- Planet gear of a one-stage 8:1 reducer in a robot's ankle; three share the load.
- It runs between a sun of 18 teeth and a fixed ring of 126 teeth, module 0.6, 20°. The planets' pins stand on a 43.2 mm circle.
- Pin: Ø8, hardened. Between pin and gear go two drawn-cup needle bearings end to end, HK0810 and HK0808, together 8 × 12 × 18 mm.
- The cage leaves 18.2 mm between its faces; the ring's teeth are 18 mm wide.
- Peak output torque 176 N·m in either direction, repeated at each running step. Grease lubrication.
- Low mass counts, because the drive swings with the shank.
- 24 a year.

Sun and ring fix the tooth count: (126 − 18)/2 = 54. At the peak each pin carries 176/(3 × 0.0216) = 2.7 kN, half of it from the sun's teeth and half from the ring's. That 1.36 kN on teeth of module 0.6 calls for hard flanks over a tough core, so the gear is turned and hobbed from 16MnCr5, case-hardened and ground. It uses the full 18 mm of width and keeps 0.1 mm free on each side.

The needle bearings are pressed one after the other into a plain 12 mm bore with a lead-in at one end.

Between bore and teeth there is metal to spare. Eight 5.5 mm holes on a 21 mm circle take out about 27 g of some 100 g. They leave 1.75 mm of wall towards the bearing and 2.2 mm under the tooth roots, more than one and a half times the tooth's height.

CAD program (CadQuery, mm):

```python
"""Ankle planet."""

from math import acos, cos, degrees, pi, radians, sin, tan
import cadquery as cq

LEAD = 0.4  # lead-in chamfer
ANKLE_NEEDLES_OUTSIDE = 12
BACKLASH = 0.04
ANKLE_MODULE = 0.6
ANKLE_PLANET_TEETH = 54
ANKLE_PLANET_HOLES = (21, 5.5)
ANKLE_FRONT = -9
ANKLE_BACK = -27


def polar(radius, angle):
    return radius * cos(radians(angle)), radius * sin(radians(angle))


def teeth(plane, module, count):
    """Involute outline, 20 degrees, with a tooth on +X."""
    pitch, base = module * count / 2, module * count / 2 * cos(radians(20))
    low, high = pitch - 1.25 * module, pitch + module
    thickness = pi * module / 2 - BACKLASH

    def flank(r, tooth, hand):
        pressure = acos(base / r)
        half = thickness / (2 * pitch) + tan(radians(20)) - radians(20) - tan(pressure) + pressure
        return polar(r, 360 * tooth / count + hand * degrees(half))

    outline = plane.moveTo(*flank(low, 0, -1))
    for k in range(count):
        if k > 0:
            outline = outline.lineTo(*flank(low, k, -1))
        outline = (
            outline.threePointArc(flank(pitch, k, -1), flank(high, k, -1))
            .lineTo(*flank(high, k, 1))
            .threePointArc(flank(pitch, k, 1), flank(low, k, 1))
        )
    return outline.close()


def tip_d(module, count):
    """A gear's blank, turned just under the full tip circle."""
    return module * (count + 2) - 0.04


width = ANKLE_FRONT - ANKLE_BACK
back = cq.Workplane("XY", origin=(0, 0, ANKLE_BACK))

blank = (
    back.circle(tip_d(ANKLE_MODULE, ANKLE_PLANET_TEETH) / 2)
    .circle(ANKLE_NEEDLES_OUTSIDE / 2)
    .extrude(width)
    .faces(">Z")
    .edges(cq.selectors.RadiusNthSelector(0))
    .chamfer(LEAD)
)

holes = (
    cq.Workplane("XY", origin=(0, 0, ANKLE_BACK))
    .polarArray(ANKLE_PLANET_HOLES[0] / 2, 22.5, 360, 8)
    .circle(ANKLE_PLANET_HOLES[1] / 2)
    .extrude(width)
)

gear = teeth(
    cq.Workplane("XY", origin=(0, 0, ANKLE_BACK)), ANKLE_MODULE, ANKLE_PLANET_TEETH
).extrude(width)

result = blank.cut(holes).intersect(gear)
```
